The owner of this toy quadcopter takes out the cell for every charge, by hand and without tools. Design the door that closes the bay and carries the 10 g cell, also through hard landings.

Datum: craft centre on the floor, x forward, y left, z up. The opening is in a 1 mm belly floor whose outer face is at z 17.8. It runs from x -21.6 to 21.3 and from y -10.5 to 15.1, with 1 mm corners. On the right it widens to y -15.7 over 12.6 mm, centred at x 4.5; above that part there is free height up to z 27.5. The cell rests on the door at z 18.8. Nothing may hang lower than z 12, to stay clear of carpet.

The door must not get loose in flight, upright or inverted. Dry use, 50,000 a year.

Frequent opening without tools calls for a snap fit, and the free height on the right gives room for a long spring. The door is one ABS moulding: a 1 mm plate, 0.2 mm clear of the opening all round, with two tongues that hook 1.2 mm over the left sill.

On the right stands a U-shaped latch, 12 mm wide and 1.2 mm thick. Folding it doubles the spring's length within the height. Two barbs catch 0.8 mm behind the sill. I estimate 5 to 7 N to free them. At 7 N on the tab's end, 12 mm below the bend, the stress is 7 x 12 / 2.9 mm³ = 29 MPa, below the 40 MPa or so at which ABS yields.

The thumb tab stands 3 mm below the belly, at z 14.8, and has a lip for a fingernail. The barbs sit at the latch's two edges, with the lip between them.

CAD program (OpenSCAD, mm):

```openscad
// Battery door. Two tongues lie on the left sill and the latch's two barbs on the right one; a finger presses the tab, and pulls the door open by its lip.

$fn = 96;
eps = 0.01;

WALL = 1;
DRAFT = 1;
PLAY = 0.2;
BELLY_FOOT = 17.8;
HATCH_REAR = -21.6;
HATCH_FRONT = 21.3;
HATCH_LEFT = 15.1;
HATCH_RIGHT = -10.5;
HATCH_R = 1;
DOOR_TOP = BELLY_FOOT + WALL;
TONGUE_X = 18.9;
TONGUE_W = 2.8;
TONGUE_T = 1.2;
TONGUE_ROOT = 3.2;
TONGUE_LAP = 1.2;
TONGUE_R = 0.8;
LATCH_X = 4.5;
LATCH_W = 12;
LATCH_T = 1.2;
LATCH_Z = 25.6;
LATCH_GAP = 1;
LATCH_SILL = -15.7;
BARB = 0.8;
BARB_W = 3;
BARB_LAND = 0.3;
BARB_RAMP = 3.5;
LATCH_TAB = 3;
NAIL_LIP = 0.9;
NAIL_LIP_T = 1;

// The middle of the door's U-shaped latch, as y and z: root, centre of the bend, thumb tab.
r = (LATCH_GAP + LATCH_T) / 2;
root = [HATCH_RIGHT - LATCH_T / 2, BELLY_FOOT];
bend = [root[0] - 0.15 - r, LATCH_Z];
tab = [LATCH_SILL + LATCH_T / 2 - PLAY, BELLY_FOOT - LATCH_TAB];

catch = LATCH_SILL - BARB;
sill = DOOR_TOP + PLAY;

function arc(centre, radius, from, to, steps = 48) =
    [for (i = [0:steps])
        let (a = from + (to - from) * i / steps)
        centre + radius * [cos(a), sin(a)]];

// Extrudes a y-z profile along x.
module along_x(width, center = false) {
    rotate([90, 0, 90])
        linear_extrude(width, center = center)
            children();
}

module plate() {
    translate([0, 0, BELLY_FOOT])
        linear_extrude(WALL) {
            translate([HATCH_REAR + HATCH_R, HATCH_RIGHT + HATCH_R])
                offset(r = HATCH_R - PLAY)
                    square([HATCH_FRONT - HATCH_REAR - 2 * HATCH_R,
                            HATCH_LEFT - HATCH_RIGHT - 2 * HATCH_R]);
            translate([LATCH_X - LATCH_W / 2, root[0]])
                square([LATCH_W, 2 * LATCH_T]);
        }
}

module tongue() {
    length = TONGUE_ROOT + TONGUE_LAP;
    hull()
        for (x = [-1, 1] * (TONGUE_W / 2 - TONGUE_R), y = [TONGUE_R - length, -TONGUE_R])
            translate([x, y, 0])
                cylinder(h = TONGUE_T, r1 = TONGUE_R, r2 = TONGUE_R - TONGUE_T * tan(DRAFT));
}

module latch_profile() {
    out = [LATCH_T / 2, 0];
    polygon(concat(
        [root + out],
        arc(bend, r + LATCH_T / 2, 0, 180),
        [tab - out, tab + out],
        arc(bend, r - LATCH_T / 2, 180, 0),
        [root - out]
    ));
}

module latch() {
    back = (tab[0] + bend[0] - r) / 2;
    difference() {
        along_x(LATCH_W, center = true)
            latch_profile();
        // only the tab goes on below the barbs
        for (end = [0, 1])
            mirror([end, 0, 0])
                translate([LATCH_W / 2 - BARB_W, catch, 0])
                    cube([BARB_W + eps, bend[0] - catch, sill]);
    }
    for (end = [0, 1])
        mirror([end, 0, 0])
            translate([LATCH_W / 2 - BARB_W, 0, 0])
                along_x(BARB_W)
                    polygon([[catch, sill], [back, sill], [back, sill + BARB_RAMP], [catch, sill + BARB_LAND]]);
    along_x(LATCH_W - 2 * BARB_W, center = true)
        translate([tab[0] - LATCH_T / 2 - NAIL_LIP, tab[1]])
            square([LATCH_T / 2 + NAIL_LIP, NAIL_LIP_T]);
}

union() {
    plate();
    for (end = [1, -1])
        translate([end * TONGUE_X, HATCH_LEFT + TONGUE_LAP, DOOR_TOP])
            tongue();
    translate([LATCH_X, 0, 0])
        latch();
}
```
